Four of these pull a pump's two cylinders together over a core of PTFE that creeps and swells. The force must come from springs, 1,950 N per rod, whatever torque the fitter uses.

From mid-length outward, at each end:
- the cylinder's seat, at 109.5 mm;
- a 2 mm washer, bore 10.5 mm;
- six disc springs, bore 10.2 mm, which give 1,950 N when each is pressed to 1.44 mm;
- your means of holding them down;
- a plastic cap with an M8 thread, from 129.0 to 135.3 mm, which closes over everything.

Between the cylinders the rod runs in a plastic sleeve of 10.2 mm bore. The surroundings are acid fumes. Make 3,200 a year.

A shoulder sets the force. The washer and six springs end at 109.5 + 2 + 6 x 1.44 = 120.14 mm from the middle, so the 10 mm shank stops exactly there. A washer and an M8 nut tighten against that step; more torque loads the thread but doesn't press the springs further.

The 10 mm shank passes through the sleeve, and centres the discs once they are pressed. Free, the six stand 10.5 mm high, 1.9 mm past the shoulder, so the last one hangs loose round the 6.4 mm neck beyond it and can catch on the step. That would cost the rod about a third of its force. Run the nuts at both ends down evenly: if one is seated first, the rod slides that way and two discs hang loose at the other end. Centre the last disc by hand as each nut goes down, then check that the rod stands 6 mm out of the nut; a caught disc takes 1.25 mm off that. Beyond the shoulder comes a relief, 6.4 mm across and 2 mm wide, so that the thread runs out before the seat. It is the weakest section: the springs' 1,950 N over 32 mm² is 61 MPa, and the nut's own torque can load it further. Tighten to 6 N·m: that pulls about 3,750 N, enough to seat the nut, and puts 117 MPa in the relief, where annealed 304 yields at about 205. The 16 N·m usual for a stainless M8 would pull 10 kN, or 311 MPa, and stretch it. The fitter's torque isn't to matter, so annealed bar won't do: it must be cold-drawn, with a yield of at least 450 MPa. About half of the 16 N·m also twists the relief, by 155 MPa, and √(311² + 3 x 155²) = 411 MPa. Much more than 16 N·m would still stretch it.

A 1.6 mm washer and a standard nut reach 128.5 mm, just short of the cap's thread. The rod goes on to 134.5 mm and gives the cap 5.5 mm of thread. That makes 269 mm overall.

It is turned from this cold-drawn 304 bar, the same at both ends, and passivated against the fumes.

The model, in FreeCAD:

```python
"""Tie rod."""

import FreeCAD as App
import Part
from FreeCAD import Vector

TIE_D = 10
TIE_L = 269
TIE_THREAD = 8
TIE_RELIEF_D = 6.4
TIE_RELIEF_W = 2
WASHER_AT = 109.5
WASHER_T = 2
DISCS, DISC_T, DISC_CONE = 6, 1.25, 0.19  # in series, pressed down from a cone of 0.5: 7.8 kN in all against the air's 4.8, with 2.3 mm of travel left, both ends together, for hot PTFE
DISC_H = DISC_T + DISC_CONE
TIE_SHOULDER_AT = WASHER_AT + WASHER_T + DISCS * DISC_H  # the nuts seat here, so that their torque doesn't set the load

r, relief, end = TIE_THREAD / 2, TIE_SHOULDER_AT + TIE_RELIEF_W, TIE_L / 2
upper = [(TIE_D / 2, TIE_SHOULDER_AT), (TIE_RELIEF_D / 2, TIE_SHOULDER_AT), (TIE_RELIEF_D / 2, relief), (r, relief),
         (r, end - 0.8), (r - 0.8, end), (0, end)]
lower = [(x, -z) for x, z in reversed(upper)]
points = [Vector(x, 0, z) for x, z in upper + lower]
profile = Part.Face(Part.makePolygon(points + points[:1]))
rod = profile.revolve(Vector(0, 0, 0), Vector(0, 0, 1), 360)

result = rod
Part.show(result)
```
